Twenty pads a year, two for each elbow brace. One lies on the upper arm and one on the forearm, between the skin and a webbing strap 50 mm wide and 2 thick.

Near the elbow the limb follows two 38 mm radii with centres 14 mm apart, fore and aft. The strap comes from a bar on the outer side. One end is sewn to the pad's outer face on the inner side of the arm; the free end comes round the front and hooks to the pad's inner face. The pad must therefore cover the front and the inner side of the arm.

At the bar, the straps' middles lie 78 mm above and 76 below the elbow's axis. Each leans 14° with the limb, its inner side toward the shoulder, so on the limb's middle line, 47 mm further in, they lie 89 above and 65 below. The pads must not touch before the elbow is bent to 90°. Strap forces reach about 100 N, on sweating skin.

Skin contact and a changing limb shape call for something soft, so the pad is padded cloth, 5 mm thick and cut flat.

It is 64 mm wide. Where the strap runs over it, that puts 7 mm of padding beyond each edge, so the webbing's edges don't cut into the arm there. A wider pad would meet its neighbour sooner in the crook of the elbow. At this width I estimate 3.8 mm between the two at 90°, of which the strap on the forearm's pad takes 2. The 1.8 mm left are to be tried on an arm.

Round the limb it covers 150° plus the 14 mm flat, a length of 120 mm. That reaches from the front of the arm over its inner side, with room for the sewn end and for the hooked one. The corners are rounded to 16 mm, so that none digs in when the elbow bends.

Hooked to the pad's inner face, the strap's free end would put about 31 mm of bare webbing between pad and skin, with its edges pressing into the front of the arm. So the pad's outer face is loop cloth and its inner face plain, and I ask the strap's designer to bring the free end over the pad. That makes the strap 6.5 mm longer, with hooks on its last 40 mm only, facing the pad. The end then covers 41 mm of the pad, so that no hooks reach the skin. No pad is to be made before the strap is changed, since hooks don't hold on the plain inner face.

CAD program (build123d, mm):

```python
"""Arm pad, drawn bent as it is worn. The origin isn't on the elbow's axis but on the bar, in the middle of the bridge (on its saddle) that holds the strap:
x points toward the arm, y backward and z along the limb toward the shoulder."""

import math
from itertools import pairwise
from build123d import *

BAR_W = 32
BAR_EDGE = 4
BAR_TAPER_FROM = 150
SADDLE_X = 24
SADDLE_W = 20
SADDLE_LEAN = 8
WRIST_CUFF_AT = -177
SPREAD = 7  # the limb is oval: two centres, this far before and behind the bar
SHELL_T, SHELL_CORNER, SHELL_FROM = 3, 12, 125
CUFF_T = 4
CUFF_CORNER = 14
BINDING_W = 5
CLOSER_W, CLOSER_T, CLOSER_CORNER = 50, 2, 5
UPPER_R = 45
UPPER_SHELL_Z = (-55, 41)
UPPER_LINER_T = 5
UPPER_CUFF_W = 85
UPPER_CUFF_ARC = (250, 150)
UPPER_CLOSER_ARC = (234, 110)
CLOSER_PATCH_TO = 248
WRIST_R = 28
WRIST_OVAL = 9
WRIST_SHELL_Z = (-30, 34)
WRIST_LINER_T = 4
WRIST_CUFF_W, WRIST_CUFF_ARC, WRIST_FLAP_W, WRIST_FLAP_ARC = 72, (205, 350), 65, (298, 152)
PAD_W, PAD_T, PAD_R, PAD_X, PAD_CORNER, PAD_ARC = 64, 5, 43, 47, 16, (220, 10)
STRAP_W = 50
STRAP_T = 2
BRIDGE_T = 3.5
STRAP_ARC = (340, 275)
WRIST_LINER_TO = 232
SHOULDER_W = 66
SHOULDER_T = 10
STOP_BOX = (40, 72, 42)
STOP_WING_T = 2


def polar(r, angle):
    return Vector(r * math.cos(math.radians(angle)), r * math.sin(math.radians(angle)))


STRAP_POST = (STRAP_T - BRIDGE_T, SADDLE_W / 2 - 1, 1.5 * STRAP_T)  # the strap turns round the ends of the saddle's bridge


def wrap(posts, start=None, end=None):
    """The middle line of a strip laid anticlockwise round posts (x, y, r), from one angle to another; without an angle it ends on the straight."""
    leaves = [math.degrees(math.atan2(y1 - y0, x1 - x0) - math.acos((r0 - r1) / math.hypot(x1 - x0, y1 - y0))) for (x0, y0, r0), (x1, y1, r1) in pairwise(posts)]
    angles = [leaves[0] if start is None else start, *leaves, leaves[-1] if end is None else end]
    line, last = [], None
    for (x, y, r), (a, b) in zip(posts, pairwise(angles)):
        turn = round(b - a, 9) % 360
        first, middle, final = (Vector(x, y) + polar(r, a + turn * k) for k in (0, 0.5, 1))
        if last is not None:
            line.append(Edge.make_line(last, first))
        if turn:
            line.append(Edge.make_three_point_arc(first, middle, final))
        last = final
    return line


def beside(edge, offset, start=0.0, end=1.0):
    points = [edge @ u + (edge % u).cross(Vector(0, 0, offset)) for u in (start, (start + end) / 2, end)]
    return Edge.make_three_point_arc(*points) if edge.geom_type == GeomType.CIRCLE else Edge.make_line(points[0], points[2])


def shortened(line, head, tail):
    line = [beside(line[0], 0, start=head / line[0].length), *line[1:]]
    return [*line[:-1], beside(line[-1], 0, end=1 - tail / line[-1].length)]


def strip_section(line, thickness):
    outer, inner = ([beside(edge, side * thickness / 2) for edge in line] for side in (1, -1))
    return Face(Wire([*outer, Edge.make_line(outer[-1] @ 1, inner[-1] @ 1), *inner, Edge.make_line(inner[0] @ 0, outer[0] @ 0)]))


def strip(line, thickness, width, corner):
    """A flat strip with round corners, bent along its middle line."""
    path = Wire(line)
    with BuildPart() as band:
        extrude(strip_section(line, thickness), amount=width / 2, both=True)
        for u, way in ((0.3 * corner / path.length, -1), (1 - 0.3 * corner / path.length, 1)):
            with BuildSketch(Plane(path @ u, (path % u) * way, (path % u).cross(Vector(0, 0, way)))):
                with Locations((0.3 * corner, 0)):
                    Rectangle(2 * corner, width + 2)
                with Locations((-1.7 * corner, 0)):
                    RectangleRounded(4 * corner, width + 0.02, corner, mode=Mode.SUBTRACT)
            extrude(amount=thickness / 2 + corner / 4, both=True, mode=Mode.SUBTRACT)
    return band.part


def oval(x, r, first_back=True):
    posts = [(x, SPREAD, r), (x, -SPREAD, r)]
    return posts if first_back else posts[::-1]


def bound(line, width):
    """A cuff's panel, and the binding that runs round its edge."""
    panel = dict(line=shortened(line, BINDING_W, BINDING_W), thickness=CUFF_T, width=width - 2 * BINDING_W, corner=CUFF_CORNER - BINDING_W)
    return panel, dict(line=line, thickness=CUFF_T, width=width, corner=CUFF_CORNER)


WRIST_X = WRIST_R + WRIST_OVAL
CUFF_R = {"upper": UPPER_R + CUFF_T / 2, "wrist": WRIST_R + CUFF_T / 2}
BAR_CORNER = (BAR_EDGE - SADDLE_X * math.cos(math.radians(SADDLE_LEAN)) - (BAR_TAPER_FROM + WRIST_CUFF_AT) * math.sin(math.radians(SADDLE_LEAN)),
              BAR_W / 2 - BAR_EDGE, BAR_EDGE + CLOSER_T / 2)  # the forearm bar's end, as the wrist strap meets it
STOP_STRAP_X = (STOP_BOX[0] / 2 + 0.5, SHOULDER_W / 2 - 3.8)  # the stop box strap's ends, and where it turns round the shoulder pad
STRIPS = {
    "upper shell": dict(line=wrap(oval(UPPER_R, UPPER_R - SHELL_T / 2), SHELL_FROM, 270), thickness=SHELL_T, width=UPPER_SHELL_Z[1] - UPPER_SHELL_Z[0], corner=SHELL_CORNER),
    "upper liner": dict(line=wrap(oval(UPPER_R, UPPER_R - SHELL_T - UPPER_LINER_T / 2), SHELL_FROM + 2, 268), thickness=UPPER_LINER_T, width=UPPER_SHELL_Z[1] - UPPER_SHELL_Z[0] - 4, corner=SHELL_CORNER - 2),
    "upper closer": dict(line=wrap(oval(UPPER_R, UPPER_R + CUFF_T + CLOSER_T / 2, False), *UPPER_CLOSER_ARC), thickness=CLOSER_T, width=CLOSER_W, corner=CLOSER_CORNER),
    "closer patch": dict(line=wrap([(UPPER_R, -SPREAD, CUFF_R["upper"])], UPPER_CLOSER_ARC[0], CLOSER_PATCH_TO), thickness=CUFF_T, width=CLOSER_W, corner=CLOSER_CORNER),
    "wrist shell": dict(line=wrap(oval(WRIST_R, WRIST_R - SHELL_T / 2), SHELL_FROM, 270), thickness=SHELL_T, width=WRIST_SHELL_Z[1] - WRIST_SHELL_Z[0], corner=SHELL_CORNER - 4),
    "wrist liner": dict(line=wrap(oval(WRIST_R, WRIST_R - SHELL_T - WRIST_LINER_T / 2), SHELL_FROM + 2, WRIST_LINER_TO), thickness=WRIST_LINER_T, width=WRIST_SHELL_Z[1] - WRIST_SHELL_Z[0] - 4, corner=SHELL_CORNER - 4),
    "wrist closer": dict(line=wrap([(WRIST_X, SPREAD, WRIST_R + CUFF_T + CLOSER_T / 2), (WRIST_R, SPREAD, WRIST_R + CUFF_T + CLOSER_T / 2), BAR_CORNER, (BAR_CORNER[0], -BAR_CORNER[1], BAR_CORNER[2]),
                                    (WRIST_X, -SPREAD, WRIST_R + 2 * CUFF_T + CLOSER_T / 2)], 50, 345), thickness=CLOSER_T, width=CLOSER_W, corner=CLOSER_CORNER),
    "arm pad": dict(line=wrap(oval(PAD_X, PAD_R - PAD_T / 2, False), *PAD_ARC), thickness=PAD_T, width=PAD_W, corner=PAD_CORNER),
    "arm strap": dict(line=wrap([*oval(PAD_X, PAD_R + STRAP_T / 2, False), STRAP_POST, (STRAP_POST[0], -STRAP_POST[1], STRAP_POST[2]), (PAD_X, -SPREAD, PAD_R - PAD_T - STRAP_T / 2)], *STRAP_ARC),
                      thickness=STRAP_T, width=STRAP_W, corner=CLOSER_CORNER),
    "stop box strap": dict(line=wrap([(x, (STOP_WING_T - SHOULDER_T) / 2, (SHOULDER_T + STOP_WING_T + CLOSER_T) / 2) for x in (-STOP_STRAP_X[0], -STOP_STRAP_X[1], *STOP_STRAP_X[::-1])]),
                           thickness=CLOSER_T, width=CLOSER_W, corner=2),
}
STRIPS["upper cuff"], STRIPS["upper binding"] = bound(wrap(oval(UPPER_R, CUFF_R["upper"], False), *UPPER_CUFF_ARC), UPPER_CUFF_W)
STRIPS["wrist cuff"], STRIPS["wrist binding"] = bound(wrap([(WRIST_R, -SPREAD, CUFF_R["wrist"]), (WRIST_X, -SPREAD, CUFF_R["wrist"])], *WRIST_CUFF_ARC), WRIST_CUFF_W)
STRIPS["wrist flap"], STRIPS["flap binding"] = bound(wrap([(WRIST_X, -SPREAD, CUFF_R["wrist"] + CUFF_T), (WRIST_X, SPREAD, CUFF_R["wrist"]), (WRIST_R, SPREAD, CUFF_R["wrist"])], *WRIST_FLAP_ARC), WRIST_FLAP_W)

result = strip(**STRIPS['arm pad'])  # its outer face is loop cloth, for the hooks on the strap's free end
```
